Two air-driven rods push one end plate that runs on its own precise guide. Each rod needs a joint that passes on thrust but no side load. Zero is the plate's inner face.

- The plate has a fork open at one edge: 7.6 mm wide through 5 mm of metal, with a recess in the outer face 13.6 mm wide and 3 mm deep.
- The joint must float 0.3 mm to either side, with as little end play as practical, and never stand proud of the outer face.
- Rod: 5.94 mm across, M4 thread in its end, for a countersunk M4 x 16 screw with a head 8.96 mm across.
- When retracted, the inner end enters a 13 mm opening. A ring of 10.8 mm bore lies 3.9 mm behind the plate, and 3.4 mm when the stop is compressed.
- 79 N push, 59 N pull, reversing every stroke.
- 6,000 a year.

A spool lying in the fork gives float in every direction across the rod, and it is a plain turned part. Free-cutting steel 11SMnPb30 suits the bar lathe; nickel plating protects it.

The 7 mm neck floats 0.3 mm either way in the 7.6 mm fork, and the 13 mm flange does the same in its recess. The neck is 5.1 mm long on 5 mm of plate, so the end play is 0.1 mm. On the pull a 2.9 mm flange would lie within the 3 mm recess, but on the push the end play would bring it out: 2.9 + 5.1 = 8 mm, flush with the plate's outer face and with nothing left for tolerances. With 0.05 mm of error on each part it would stand 0.1 mm proud. So the flange is 2.8 mm thick: on the push it reaches 2.8 + 5.1 = 7.9 mm, and the 0.1 mm left takes up those errors.

The 9.5 mm collar pushes the plate. With the fork open on one side it still covers about 16 mm²: 79 / 16 = 5 MPa. It is 3 mm thick, so even with the end play and the stop compressed it ends 0.3 mm short of the ring.

A 6 mm socket, 1.5 mm deep, centres the rod. The screw's countersink lies in the flange, so its head stays clear of tooling on the outer face.

The part in FreeCAD (millimetres):

```python
"""Floating joint.

z = 0 is the flange's outer face, and z runs inward toward the rod.
The plate's inner face, the brief's zero, lies at z = 7.9 while the rod pushes.
"""

import FreeCAD as App
import Part
from FreeCAD import Vector

EDGE = 0.3  # broken edges and lead-ins
PLATE_T = 8
FORK_RECESS_DEPTH = 3
JOINT_FLANGE_D, JOINT_FLANGE_T, JOINT_NECK_D, JOINT_COLLAR_D, JOINT_COLLAR_T = 13, 2.8, 7, 9.5, 3
JOINT_END_PLAY = 0.1
JOINT_NECK_LEN = PLATE_T - FORK_RECESS_DEPTH + JOINT_END_PLAY
JOINT_LEN = JOINT_FLANGE_T + JOINT_NECK_LEN + JOINT_COLLAR_T
JOINT_SOCKET = 1.5
JOINT_HOLE = 4.3
JOINT_COUNTERSINK = 9.2
ROD_D = 6


def turned(*profile):
    """A solid of revolution about z, through (diameter, z) points."""
    points = [Vector(d / 2, 0, z) for d, z in profile]
    face = Part.Face(Part.makePolygon(points + points[:1]))
    return face.revolve(Vector(0, 0, 0), Vector(0, 0, 1), 360)


neck_end, floor = JOINT_FLANGE_T + JOINT_NECK_LEN, JOINT_LEN - JOINT_SOCKET
joint = turned((JOINT_COUNTERSINK, 0), (JOINT_FLANGE_D - 2 * EDGE, 0), (JOINT_FLANGE_D, EDGE), (JOINT_FLANGE_D, JOINT_FLANGE_T),
               (JOINT_NECK_D, JOINT_FLANGE_T), (JOINT_NECK_D, neck_end), (JOINT_COLLAR_D, neck_end),
               (JOINT_COLLAR_D, JOINT_LEN - EDGE), (JOINT_COLLAR_D - 2 * EDGE, JOINT_LEN),
               (ROD_D + 2 * EDGE, JOINT_LEN), (ROD_D, JOINT_LEN - EDGE), (ROD_D, floor),
               (JOINT_HOLE, floor), (JOINT_HOLE, (JOINT_COUNTERSINK - JOINT_HOLE) / 2))

result = joint
Part.show(result)
```
